Each suction cup of a panel gripper sits on a hollow stem, 22 mm in diameter and 116 mm long. We need the joint that lets a fitter aim the stem up or down, slide it in or out, and then lock both.

The pivot is a level M10 screw. It comes out of a flat aluminium face, 56 mm high, and reaches 26 mm beyond it. The stem runs square to the pivot, with its axis 22 mm below.

The cup meets the panel 135 mm in front of the pivot and carries up to 150 N, as panels are gripped off centre: downward with the panel upright, for which reckon 20 N m about the pivot, or straight along the stem with the panel hanging flat. Quantity: 600 a year.

Two settings, two locks, so that moving one leaves the other alone. The block is milled from 6061-T6 and measures 32 x 44 x 62 mm.

The pivot screw goes into an M10 thread right through the 32 mm width; its 26 mm are 2.6 diameters, ample for aluminium. Tightened to about 25 kN, it presses the block's flat side onto the face and holds roughly 25,000 x 0.12 x 0.009 = 27 N m against 20.

The stem lies in a 22.1 mm bore over the full 44 mm, twice its diameter. A 2 mm slit below the bore and one M6 screw clamp it; 2 kN gives 400 N of grip against 150. The slit points away from the pivot, and 6 mm of solid metal stays between bore and thread.

The part in FreeCAD (millimetres):

```python
"""Swivel block."""

import FreeCAD as App
import Part
from FreeCAD import Vector

CLEAR = {5: 5.5, 6: 6.6, 8: 9, 10: 11, 12: 13.5, 16: 17.5}
SLIT = 2
CLAMP_PLAY = 0.1
SWIVEL_W, SWIVEL_L, SWIVEL_TOP, SWIVEL_LOW, STEM_DROP, SWIVEL_PINCH = 32, 44, 14, 48, 22, 41
STEM_D = 22
X, Y = Vector(1, 0, 0), Vector(0, 1, 0)


def drilled(blank, holes):
    """The blank with holes (mouth, direction, diameter, depth)."""
    for mouth, way, d, depth in holes:
        blank = blank.cut(Part.makeCylinder(d / 2, depth, Vector(*mouth), way))
    return blank.removeSplitter()


def block(x0, x1, y0, y1, z0, z1):
    return Part.makeBox(x1 - x0, y1 - y0, z1 - z0, Vector(x0, y0, z0))


def pinch_holes(width, y, z):
    """A pinch screw along x: clear up to the slit, tapped beyond it."""
    return [((width / 2, y, z), -X, CLEAR[6], width / 2), ((width / 2, y, z), -X, 6, width)]


STEM_SEAT = ((0, SWIVEL_L / 2, -STEM_DROP), -Y, STEM_D + CLAMP_PLAY, SWIVEL_L)
SWIVEL_HOLES = [((SWIVEL_W / 2, 0, 0), -X, 10, SWIVEL_W), *pinch_holes(SWIVEL_W, 0, -SWIVEL_PINCH)]

part = block(-SWIVEL_W / 2, SWIVEL_W / 2, -SWIVEL_L / 2, SWIVEL_L / 2, -SWIVEL_LOW, SWIVEL_TOP)
part = part.cut(block(-SLIT / 2, SLIT / 2, -SWIVEL_L / 2, SWIVEL_L / 2, -SWIVEL_LOW, -STEM_DROP))

result = drilled(part, [STEM_SEAT, *SWIVEL_HOLES])
Part.show(result)
```
